Removable top of a bench instrument that is splashed with solvent. Positions are from the turning axis at bench level: x right, y back, z up.
- Rests on four posts with M3 threads at x ±145, y -124 and 119, tops at z 118.5.
- M3 screws also at both sides (y -68, z 55) and at the front (x ±100, z 15.5), into a bar whose face is at y -245.5.
- The floor's side flanges measure 306.2 over their outsides; its cut-off front corners run from (±153.7, -192.2) to (±120.7, -246.2). Rear wall at y 157.
- Shows a display glass 193 x 111, corner radius 7, flush on a reading slope. M3 screws at ±63.1 and ±61.5 from its centre.
- 16 mm stop button on the right, y -146, z 86.
- Slides off forward while parts up to 93.3 either side of the axis stand through it. A fixed strip 195.6 wide, from y 145.5 to 157, fills the rear end of its opening. A seal 8 wide presses on it 109 from the axis, round the front and straight back.
- M3 press nut at (0, -109), M4 earth stud at (-60, -102).
- 25 a year.

Solvent and wiping call for stainless steel, and 25 a year for laser and brake: 304, 1.5 mm thick. That is enough for the 1.1 mm deep countersinks of M3 flat heads.

One sheet makes deck, slope, front lip and both side walls. The slope falls at 43° from the deck to the lip and narrows to 244 mm to follow the floor's corners. It lies between the side walls with a 0.2 mm seam, so no corner needs welding. A 1.5 mm notch ends each side bend before the slope starts. Left open, seams and notches would let splashed solvent in, and the right seam runs above the stop button's switch. So both seams and both notches are filled with neutral-cure silicone over their whole length after folding, and wiped flush inside and out, before the cover is fitted.

The deck's opening is 196 mm wide, round at the front and open to the rear. It passes the standing parts with 4.7 mm each side and the strip at the rear with 0.2 mm, and its edge stays 7 mm inside the seal's inner edge. A closed hole would trap the cover. The display window is 0.5 mm larger than the glass all round, which leaves room for sealant.

The part in CadQuery (millimetres):

```python
"""Cover."""

import math
import cadquery as cq

CLEAR = {3: 3.4, 4: 4.5, 5: 5.5}
CLINCH_HOLE = {3: 4.2, 4: 5.4}
SINK_D = 5.6
SHEET, BEND_R, KNEE_R = 1.5, 1.5, 4
WIDTH, NOSE_WIDTH = 310, 244
REAR_Y, KNEE_Y, CORNER_Y, NOSE_Y = 157, -146, -193, -247
BOTTOM_Z, LIP_Z, DECK_Z = 10, 25, 120
FLOOR_Z, CEILING_Z = BOTTOM_Z + SHEET, DECK_Z - SHEET
SLOPE = math.atan2(DECK_Z - LIP_Z, KNEE_Y - NOSE_Y)
SLOPE_LENGTH = math.hypot(DECK_Z - LIP_Z, KNEE_Y - NOSE_Y)
BEND_OUT = BEND_R + SHEET
TONGUE_X = WIDTH / 2 - SHEET - 0.2  # the slope lies between the side walls with a hairline seam, filled with silicone after folding
WALL_TOP_Z = CEILING_Z - 0.3
NOTCH_Y, NOTCH_W, NOTCH_Z = -133.5, 1.5, 112  # bend relief at the end of each side wall, filled like the seam
DECK_SLOT_W = 196  # open to the rear, so that the cover slides off forward
PILLARS = [(x, y) for x in (-145, 145) for y in (-124, 119)]
SIDE_SCREW_Y, SIDE_SCREW_Z = -68, 55
BAR_W = 10
BAR_H = 8
BAR_FACE_X = 100
NOSE_BAR = (NOSE_Y + SHEET + BAR_W / 2, FLOOR_Z + BAR_H / 2)
DECK_PLATE_SCREW = (0, -109)
GLASS = (193, 111)
GLASS_R = 7
DISPLAY_DOWN, WINDOW_GAP = 68.5, 0.5
DISPLAY_X = 63.1
DISPLAY_SCREW_Y = 61.5
STOP_AT = (WIDTH / 2, -146, 86)
STOP_D = 16
COVER_EARTH_AT = (-60, -102)
EARTH_STUD = (4, 12)


def facing(point, way):
    """A workplane at point whose z points along way."""
    return cq.Workplane(cq.Plane(origin=point, normal=way))


def slope_z(y):
    return DECK_Z - (KNEE_Y - y) * math.tan(SLOPE)


SLOPE_PLANE = cq.Plane(origin=(0, KNEE_Y, DECK_Z), xDir=(1, 0, 0), normal=(0, -math.sin(SLOPE), math.cos(SLOPE)))
DISPLAY_SCREWS = [(x, y) for x in (-DISPLAY_X, DISPLAY_X) for y in (-DISPLAY_SCREW_Y, DISPLAY_SCREW_Y)]


def bend_section(plane):
    """A right-angle sheet bend whose outer corner is the plane's origin; its legs run along +x and +y."""
    outer_mid = BEND_OUT - BEND_OUT * math.sqrt(0.5)
    inner_mid = BEND_OUT - BEND_R * math.sqrt(0.5)
    return (
        cq.Workplane(plane)
        .moveTo(BEND_OUT, 0)
        .threePointArc((outer_mid, outer_mid), (0, BEND_OUT))
        .lineTo(SHEET, BEND_OUT)
        .threePointArc((inner_mid, inner_mid), (BEND_OUT, SHEET))
        .close()
    )


def side_wall_outline():
    """(y, z) of a side wall, from the end of its bend forward and round to the rear."""
    crest = KNEE_Y - (DECK_Z - WALL_TOP_Z) / math.tan(SLOPE)
    return [(NOTCH_Y, DECK_Z - BEND_OUT), (NOTCH_Y, NOTCH_Z), (NOTCH_Y - NOTCH_W, NOTCH_Z), (NOTCH_Y - NOTCH_W, WALL_TOP_Z), (crest, WALL_TOP_Z),
            (CORNER_Y, slope_z(CORNER_Y)), (CORNER_Y, BOTTOM_Z), (REAR_Y, BOTTOM_Z), (REAR_Y, DECK_Z - BEND_OUT)]


NOSE_SETBACK = (KNEE_R + SHEET) * math.tan((math.pi / 2 - SLOPE) / 2)
TAPER = ((KNEE_Y - CORNER_Y) / math.cos(SLOPE) + 2, SLOPE_LENGTH - NOSE_SETBACK)  # down the slope: where it starts and stops narrowing


def deck_shape(radius, rear_y):
    """Round at the front, and straight from the axis to the rear."""
    return (
        cq.Workplane("XY", origin=(0, 0, CEILING_Z))
        .moveTo(-radius, 0)
        .threePointArc((0, -radius), (radius, 0))
        .lineTo(radius, rear_y)
        .lineTo(-radius, rear_y)
        .close()
    )


def cover_screws():
    """Point and outward direction of each flat head in the cover: deck, sides, lip, display."""
    return ([((x, y, DECK_Z), (0, 0, 1)) for x, y in PILLARS]
            + [((side * WIDTH / 2, SIDE_SCREW_Y, SIDE_SCREW_Z), (side, 0, 0)) for side in (-1, 1)]
            + [((side * BAR_FACE_X, NOSE_Y, NOSE_BAR[1]), (0, -1, 0)) for side in (-1, 1)]
            + [(SLOPE_PLANE.toWorldCoords((x, y - DISPLAY_DOWN)), SLOPE_PLANE.zDir) for x, y in DISPLAY_SCREWS])


# deck, slope and lip
knee_in, nose_in = SHEET * math.tan(SLOPE / 2), SHEET * math.tan((math.pi / 2 - SLOPE) / 2)
outer = [(KNEE_Y, DECK_Z), (NOSE_Y, LIP_Z)]
inner = [(NOSE_Y + SHEET, LIP_Z - nose_in), (KNEE_Y + knee_in, CEILING_Z)]
cover = (
    cq.Workplane("YZ")
    .polyline([(REAR_Y, DECK_Z), *outer, (NOSE_Y, BOTTOM_Z), (NOSE_Y + SHEET, BOTTOM_Z), *inner, (REAR_Y, CEILING_Z)])
    .close()
    .extrude(TONGUE_X, both=True)
)
for corners, radius in ((outer, KNEE_R + SHEET), (inner, KNEE_R)):
    first, second = (cq.selectors.NearestToPointSelector((0, y, z)) for y, z in corners)
    cover = cover.edges(first + second).fillet(radius)

taper = (
    cq.Workplane(SLOPE_PLANE)
    .polyline([(TONGUE_X, -TAPER[0]), (NOSE_WIDTH / 2, -TAPER[1]), (NOSE_WIDTH / 2, -170), (WIDTH, -170), (WIDTH, -TAPER[0])])
    .close()
    .extrude(20, both=True)
)
window = (
    cq.Workplane(SLOPE_PLANE)
    .center(0, -DISPLAY_DOWN)
    .rect(GLASS[0] + 2 * WINDOW_GAP, GLASS[1] + 2 * WINDOW_GAP)
    .extrude(20, both=True)
    .edges(cq.selectors.ParallelDirSelector(SLOPE_PLANE.zDir))
    .fillet(GLASS_R + WINDOW_GAP)
)
cover = cover.cut(taper).cut(taper.mirror("YZ")).cut(window)

# side walls, folded down from the deck
corner = cq.Plane(origin=(WIDTH / 2, REAR_Y, DECK_Z), xDir=(-1, 0, 0), normal=(0, -1, 0))
bend = bend_section(corner).extrude(REAR_Y - NOTCH_Y)
wall = (
    cq.Workplane("YZ", origin=(WIDTH / 2, 0, 0))
    .polyline(side_wall_outline())
    .close()
    .extrude(-SHEET)
    .union(bend)
)
bend_room = cq.Workplane("XY", origin=(WIDTH / 2, (REAR_Y + NOTCH_Y) / 2, DECK_Z)).box(2 * BEND_OUT, REAR_Y - NOTCH_Y, 2 * BEND_OUT)
notch = cq.Workplane("XY", origin=(WIDTH / 2, NOTCH_Y - NOTCH_W / 2, DECK_Z)).box(2 * BEND_OUT + 2, NOTCH_W, 2 * BEND_OUT)
relief = bend_room.union(notch)
cover = cover.cut(relief).cut(relief.mirror("YZ")).union(wall).union(wall.mirror("YZ"))

cover = cover.cut(deck_shape(DECK_SLOT_W / 2, REAR_Y).extrude(SHEET))
cover = cover.copyWorkplane(facing(STOP_AT, (1, 0, 0))).hole(STOP_D + 0.3, SHEET)
deck = cq.Workplane("XY", origin=(0, 0, DECK_Z))
cover = cover.copyWorkplane(deck).pushPoints([DECK_PLATE_SCREW]).hole(CLINCH_HOLE[3], SHEET)
cover = cover.copyWorkplane(deck).pushPoints([COVER_EARTH_AT]).hole(EARTH_STUD[0], SHEET)
for point, way in cover_screws():
    cover = cover.copyWorkplane(facing(point, way)).cskHole(CLEAR[3], SINK_D, 90, 2 * SHEET)

result = cover
```
